We need something to keep two batteries in place on the floor of a tracked mower's hull. Each battery is 77 mm wide (fore and aft), 267 long (across) and 170 high, and weighs 9.6 kg. They stand end to end with 9 mm between them.

Take the middle of the pair, on the floor, as datum. Three M8 clamp bolts pass down through the floor, 10 mm ahead of the datum, at 0 and 276 mm to either side. A bar on top of the batteries takes their heads. The bulkhead is 47 mm ahead and the hull's walls are 310 mm to each side. The floor is 2.66 mm steel, welded and painted with the hull.

The mower works on 30° banks, so the pair pushes fore or aft with 94 N. Damp gets in. 300 a year.

The clamp bolts already stop the batteries endways, with 0.5 mm between bolt and case, so the tray only has to hold them fore and aft. A channel does that: 1.9 mm S235 sheet, laser cut, folded twice, welded to the floor and powder coated with the hull.

It is 81 mm wide inside. That is the battery's 77 plus the 2 mm bend radius on each side, so the case stands on the flat and not on the bends. The sides are 22 mm high, enough for a 94 N push near the foot while the bar holds the top.

The ends are open, so water can run out. At 578 mm long, the tray reaches 13 mm past the outer bolts and leaves 8.5 mm of steel beyond their 9 mm holes.

The model, in build123d:

```python
"""Battery tray."""

import math
from build123d import *

LEFT, RIGHT = SIDES = (-1, 1)
COVER = 1.9
PANEL = 2.66
WALL = 3.42
PLATE = 4.76
BEND_R = {COVER: 2, PANEL: 3, WALL: 4, PLATE: 5}
CLEAR = {3: 3.2, 4: 4.5, 5: 5.5, 6: 6.6, 8: 9, 10: 11, 12: 13, 20: 20.5}
BATTERY = (77, 267, 170)
BATTERY_X = 232
BATTERY_GAP = 9
CLAMP_X = 222
CLAMP_BOLTS_Y = (-BATTERY[1] - BATTERY_GAP, 0, BATTERY[1] + BATTERY_GAP)


def outline(*corners, on=Plane.XZ):
    """A flat face through corners (u, v) or (u, v, radius)."""
    points, edges, ends = [Vector(*c[:2]) for c in corners], [], []
    for k, (corner, here) in enumerate(zip(corners, points)):
        back, ahead = (points[k - 1] - here).normalized(), (points[(k + 1) % len(points)] - here).normalized()
        radius, half = (corner[2] if len(corner) > 2 else 0), math.acos(max(-1, min(1, back.dot(ahead)))) / 2
        ends.append((here + back * (radius / math.tan(half)), here + ahead * (radius / math.tan(half))))
        if radius:
            edges.append(Edge.make_three_point_arc(ends[-1][0], here + (back + ahead).normalized() * (radius / math.sin(half) - radius), ends[-1][1]))
    edges += [Edge.make_line(a[1], b[0]) for a, b in zip(ends, ends[1:] + ends[:1]) if (a[1] - b[0]).length > 1e-6]
    face = Face(Wire.combine(edges)[0])
    return on * (face if face.normal_at().Z > 0 else -face)


def folded(line, t, on, radius=None):
    """The section of a folded sheet, t thick about its middle line."""
    points = [Vector(*p) for p in line]
    ways = [(b - a).normalized() for a, b in zip(points, points[1:])]
    faces = []
    for side in SIDES:
        corners = []
        for here, a, b in zip(points, ways[:1] + ways, ways + ways[-1:]):
            across, turn = Vector(-a.Y - b.Y, a.X + b.X) / (1 + a.dot(b)), a.cross(b).Z * side
            spot = here + across * (side * t / 2)
            corners.append((spot.X, spot.Y, 0 if abs(turn) < 1e-9 else (radius or BEND_R[t]) + t * (turn < 0)))
        faces.append(corners)
    return outline(*faces[0], *reversed(faces[1]), on=on)


half = BATTERY[0] / 2 + BEND_R[COVER] + COVER / 2
with BuildPart() as tray:
    extrude(folded(((-half, 22), (-half, COVER / 2), (half, COVER / 2), (half, 22)), COVER, Plane.XZ), CLAMP_BOLTS_Y[-1] + 13, both=True)
    with Locations(*[(CLAMP_X - BATTERY_X, y, COVER) for y in CLAMP_BOLTS_Y]):
        Hole(CLEAR[8] / 2)

result = tray.part
```
